At the end of a drone's spray boom the nozzle can be swung about the boom's axis by hand. This part is the pivot, and it also feeds the liquid across. Datum: the nozzle's centreline, positive outward along the boom.

- Boom: 18 mm tube with a 16 mm bore, ending at -29 mm. A 3.2 mm hole at -33 mm takes an M3 x 4 screw.
- Hose: 6 mm, on a fitting with a G1/8 thread 7 mm long, inside the boom.
- Nozzle's eye: 14 mm bore, from -17 to 15 mm, with a 6 mm port at 0.
- Friction washer: 26 mm across, squeezed to 1.5 mm against the eye's inner face.
- Keyed washer: from 15 to 17 mm, with flats 11.2 mm apart.
- Knob: M10 x 1.5 internal thread, from 17 mm.
- Pesticide at 3.5 bar and 0.6 L/min, sealed at any angle.
- 1,000 a year.

Liquid has to cross a joint that turns, so this is a hollow banjo pin. Turned 303 stainless gives smooth sealing faces and stands the pesticide.

A 15.75 mm plug slips into the boom and takes the hose fitting in its end. A blind M3 hole holds it without opening the bore. The 26 mm collar stops against the boom and backs the friction washer.

The journal is 13.9 mm. A 3.5 mm bore carries 0.6 L/min at about 1 m/s to a 4 mm cross hole. This opens into a groove 8 mm wide, which faces the 6 mm port at every angle.

O-ring grooves lie on both sides, at -10 and 9 mm. They are 11.7 mm across, so a 1.5 mm ring is squeezed to 1.15 mm, about 23%.

Two flats, 11 mm apart, key the washer, so that a knocked nozzle does not undo the knob. The M10 thread starts behind a 3 mm relief.

The model, in build123d:

```python
"""Nozzle spigot. A hollow banjo pin: the liquid leaves it by a cross hole between two O-rings."""

from build123d import *

LEAD_IN = 0.4
SLIP = 0.05
BOOM_D = 18
BOOM_WALL = 1
SPIGOT_START, SPIGOT_COLLAR, SPIGOT_COLLAR_D, JOURNAL_D, JOURNAL_END, SPIGOT_END = -49, (-29, -18.5), 26, 14, 16.8, 28
SPIGOT_BORE, SPIGOT_SCREW_X, GALLERY_D, GALLERY_W = 3.5, -33, 10, 8
SEAL_AT = (-10, 9)
SEAL_GROOVE_D = 11.7
SEAL_GROOVE_W = 2
KNOB_THREAD = 10
KNOB_RELIEF = 3
KEY_FLATS = 11
KEY_START = 14.4
G18 = 9.73
G18_CORE = 8.8
GALLERY_HOLE = 4
CUT = Mode.SUBTRACT


def profile(points, plane=Plane.XZ):
    """A half section to revolve: (radius, z), or (x, radius) on Plane.XY."""
    return plane * Face(Wire.make_polygon([(*p, 0) for p in points]))


def rod(d, start, end, along="z", at=(0, 0), mode=Mode.ADD):
    """A round boss or hole from start to end along an axis, at the two other coordinates."""
    middle, (a, b) = (start + end) / 2, at
    place, rotation = {"x": ((middle, a, b), (0, 90, 0)), "y": ((a, middle, b), (90, 0, 0)), "z": ((a, b, middle), (0, 0, 0))}[along]
    with Locations(place):
        Cylinder(d / 2, abs(end - start), rotation=rotation, mode=mode)


def block(x, y, z, mode=Mode.ADD):
    """A box between two values on each axis."""
    with Locations((sum(x) / 2, sum(y) / 2, sum(z) / 2)):
        Box(*(abs(b - a) for a, b in (x, y, z)), mode=mode)


def chamfered(points, *corners, by=LEAD_IN):
    """A half section with the corners of those numbers broken."""
    out = []
    for k, p in enumerate(points):
        if k in corners:
            out += [tuple(Vector(p) + (Vector(points[j % len(points)]) - Vector(p)).normalized() * by)[:2] for j in (k - 1, k + 1)]
        else:
            out.append(p)
    return out


PLUG_R = (BOOM_D - 2 * BOOM_WALL - 0.25) / 2  # of what slips into the boom's ends, where one screw holds it
SPIGOT_SECTION = chamfered([
    (0, SPIGOT_START), (PLUG_R, SPIGOT_START), (PLUG_R, SPIGOT_COLLAR[0]), (SPIGOT_COLLAR_D / 2, SPIGOT_COLLAR[0]), (SPIGOT_COLLAR_D / 2, SPIGOT_COLLAR[1]),
    ((JOURNAL_D - 2 * SLIP) / 2, SPIGOT_COLLAR[1]), ((JOURNAL_D - 2 * SLIP) / 2, JOURNAL_END), (KNOB_THREAD / 2, JOURNAL_END), (KNOB_THREAD / 2, SPIGOT_END), (0, SPIGOT_END)], 1, 3, 6, 8, by=0.8)
SPIGOT_GROOVES = [(z - SEAL_GROOVE_W / 2, z + SEAL_GROOVE_W / 2, SEAL_GROOVE_D) for z in SEAL_AT] + [
    (-GALLERY_W / 2, GALLERY_W / 2, GALLERY_D), (JOURNAL_END, JOURNAL_END + KNOB_RELIEF, KNOB_THREAD - 2.2)]
SPIGOT_BORE_END, SPIGOT_TAP, SPIGOT_SCREW_DEPTH = 1.5, 9, 4.5

with BuildPart() as part:
    revolve(profile(SPIGOT_SECTION), Axis.Z)
    for start, end, d in SPIGOT_GROOVES:
        revolve(profile([(d / 2, start), (JOURNAL_D, start), (JOURNAL_D, end), (d / 2, end)]), Axis.Z, mode=CUT)
    rod(SPIGOT_BORE, SPIGOT_START, SPIGOT_BORE_END, mode=CUT)
    rod(G18, SPIGOT_START, SPIGOT_START + SPIGOT_TAP, mode=CUT)
    rod(G18_CORE, SPIGOT_START, SPIGOT_START + SPIGOT_TAP + 2, mode=CUT)
    rod(GALLERY_HOLE, -JOURNAL_D, JOURNAL_D, "x", mode=CUT)
    for s in (-1, 1):
        block((s * KEY_FLATS / 2, s * JOURNAL_D), (-JOURNAL_D, JOURNAL_D), (KEY_START, JOURNAL_END), CUT)
    rod(3, -PLUG_R + SPIGOT_SCREW_DEPTH - 0.8, -BOOM_D, "y", (0, SPIGOT_SCREW_X), CUT)
    rod(2.5, -PLUG_R + SPIGOT_SCREW_DEPTH, -BOOM_D, "y", (0, SPIGOT_SCREW_X), CUT)

result = part.part
```
